Hot gas leaves a moving box through slots in its lid. Your part collects it and leads it to a fixed flue above.

Datum: the flue's axis, at the underside of the flat steel plate that carries it; y points to the rear. The flue's bore is 98. The slots cover x -35 to 33 and y -78.5 to -25.5. The box's lid lies 45 below the plate and moves 3 mm each way in all directions at work; a soft foam frame, 20 high when free and 8 wide, will bridge the gap. For cleaning, when no hot gas flows, the box drops by 120. A wall's cut-out limits the width to 120, centred on the axis. A pressure switch and a thermostat with M10 threads must reach the gas from the front, at x = 24 and x = -21, 16 below the plate.

25 l/s pass at about 80 °C under slight suction. 300 are made yearly.

At 80 °C and 300 a year I take 2 mm sheet steel, laser-cut and bent into an open tray that is welded under the plate and powder-coated with it.

The tray is 116 wide, which leaves 2 mm on each side in the cut-out. It is 152 long, because slots and flue are offset in y and it must reach under both. Its 31 mm depth leaves 14 to the box's lid. The foam is then squeezed to between 11 and 17 and stays in contact over the whole working travel; it parts from the lid only when the box drops for cleaning.

The mouth, 80 x 63, takes in the slots and their sideways movement but for half a millimetre at the front. Air passes it at about 5 m/s. Two 10.4 holes in the front wall take the switch and the thermostat. Small bend reliefs stay open at the lower corners; under suction they only draw in some of the cabinet's air.

The part in CadQuery (millimetres):

```python
"""Exhaust pan. Leads all that leaves the moving box's slots into the flue.
The flue's axis stands at x = -214, y = 254, and the underside of its plate lies at z = 555."""

import cadquery as cq

SHEET = 2
PAN_X, PAN_Y, PAN_Z, PAN_MOUTH, DRAUGHT, OVERHEAT = (-272, -156), (160, 312), (524, 555), (-252, -172, 173, 236), (-190, 539), (-235, 539)  # the exhaust pan under the flue, its mouth, and the holes for switch and thermostat


def block(x0, x1, y0, y1, z0, z1):
    return cq.Workplane("XY", origin=(x0, y0, z0)).box(x1 - x0, y1 - y0, z1 - z0, centered=False)


def folded(plane, u0, u1, low, top, width, t=SHEET):
    """Sheet bent up at both ends, to an inside radius of its thickness."""
    return (
        plane.moveTo(u0, top)
        .lineTo(u0, low + 2 * t)
        .tangentArcPoint((u0 + 2 * t, low), relative=False)
        .lineTo(u1 - 2 * t, low)
        .tangentArcPoint((u1, low + 2 * t), relative=False)
        .lineTo(u1, top)
        .lineTo(u1 - t, top)
        .lineTo(u1 - t, low + 2 * t)
        .tangentArcPoint((u1 - 2 * t, low + t), relative=False)
        .lineTo(u0 + 2 * t, low + t)
        .tangentArcPoint((u0 + t, low + 2 * t), relative=False)
        .lineTo(u0 + t, top)
        .close()
        .extrude(width)
    )


(x0, x1), (y0, y1), (low, top) = PAN_X, PAN_Y, PAN_Z
part = folded(cq.Workplane("YZ", origin=(x0 + 5, 0, 0)), y0, y1, low, top, x1 - x0 - 10)
part = part.union(folded(cq.Workplane("XZ", origin=(0, y1 - 5, 0)), x0, x1, low, top, y1 - y0 - 10))
for x in (x0, x1 - SHEET):
    part = part.union(block(x, x + SHEET, y0, y1, low + 10, top))
for y in (y0, y1 - SHEET):
    part = part.union(block(x0 + SHEET + 0.5, x1 - SHEET - 0.5, y, y + SHEET, low + 10, top))

mouth = block(*PAN_MOUTH, low, low + SHEET).edges("|Z").fillet(3)
holes = (
    cq.Workplane("XZ", origin=(0, y0, 0))
    .pushPoints([DRAUGHT, OVERHEAT])
    .circle(10.4 / 2)
    .extrude(-SHEET)
)

result = part.cut(mouth).cut(holes)
```
